- Braces the leg of a truck ladder rack against braking, by carrying a second collar on the side tube.
- Datum: the side tube's axis, above the leg's centre; x along the tube, z down negative.
- Leg: 48 mm upright tube on x = 0.
- Second collar: centred on x = 102, 50 mm wide along x. Its lowest outside line is at z = -28.
- Two M12 nuts stand on the leg's near side at z = -52 and -89. They reach x = 45, on washers 32 mm across, and need spanner room.
- Force at the collar: 5 kN, up or down.
- A strap needs an opening at least 40 mm across.
- Outdoors; 20,000 a year.

The force acts 78 mm from the leg's face, so the joint to the leg must be deep. I give it about 60 mm of 4 mm plate: 5,000 × 78 / 2,400 mm³ is 163 MPa, which S235 carries.

That joint lies between z = -124 and -186, below both nuts. From there the plate sweeps up to a 50 mm edge under the collar, as wide as the collar itself. The inner edge is a 100 mm radius that stays about 7 mm clear of the lower nut. The outer corner is rounded at 95 mm.

A 47 mm hole takes the strap. A 20 mm hole and a 20 × 14 mm window are smaller openings. The narrowest web beside the large hole is 9.5 mm; its stress isn't worked out here and needs a load test.

The part is blanked and tumbled, so it has no sharp edges for ropes, then welded and powder coated.

The model, in CadQuery:

```python
"""Gusset."""

import cadquery as cq

TUBE_D = 48
PLATE = 4
TUBE_R = TUBE_D / 2
CORNER_R = 2  # least corner of a stamped outline
PLAY = 1.5  # of the collar on the side tube when slack, for tube tolerance, weld pull and coat; in use its bolt closes it
SEAT = PLAY / 2  # the collar's centre stands so far above the side tube's axis, because the tube lies in the collar
BAND_W, BAND_R = 50, TUBE_R + PLAY / 2 + PLATE  # width, outside radius
COLLAR_PITCH = 102
GUSSET_REACH, GUSSET_THROAT = COLLAR_PITCH + BAND_W / 2, COLLAR_PITCH - BAND_W / 2
GUSSET_KNEE, GUSSET_ROOT, GUSSET_BOTTOM = -91, -124, -186
GUSSET_OUTLINE = [(TUBE_R, GUSSET_ROOT, CORNER_R), (TUBE_R, GUSSET_BOTTOM, CORNER_R), (GUSSET_REACH, GUSSET_BOTTOM, 95),
                  (GUSSET_REACH, SEAT - BAND_R, CORNER_R), (GUSSET_THROAT, SEAT - BAND_R, CORNER_R), (GUSSET_THROAT, GUSSET_KNEE, 100)]
GUSSET_HOLES = [(78, -122, 47), (97, -79, 20)]  # x, z, diameter
WINDOW_AT, WINDOW_L, WINDOW_H = (48, -157), 20, 14


gusset = (
    cq.Workplane("XZ")
    .polyline([corner[:2] for corner in GUSSET_OUTLINE])
    .close()
    .extrude(PLATE / 2, both=True)
)
for x, z, radius in GUSSET_OUTLINE:
    gusset = gusset.edges(cq.selectors.NearestToPointSelector((x, 0, z))).fillet(radius)

for x, z, d in GUSSET_HOLES:
    gusset = gusset.cut(cq.Workplane("XZ").center(x, z).circle(d / 2).extrude(PLATE, both=True))

window = (
    cq.Workplane("XZ")
    .center(*WINDOW_AT)
    .rect(WINDOW_L, WINDOW_H)
    .extrude(PLATE, both=True)
    .edges("|Y")
    .fillet(CORNER_R)
)

result = gusset.cut(window)
```
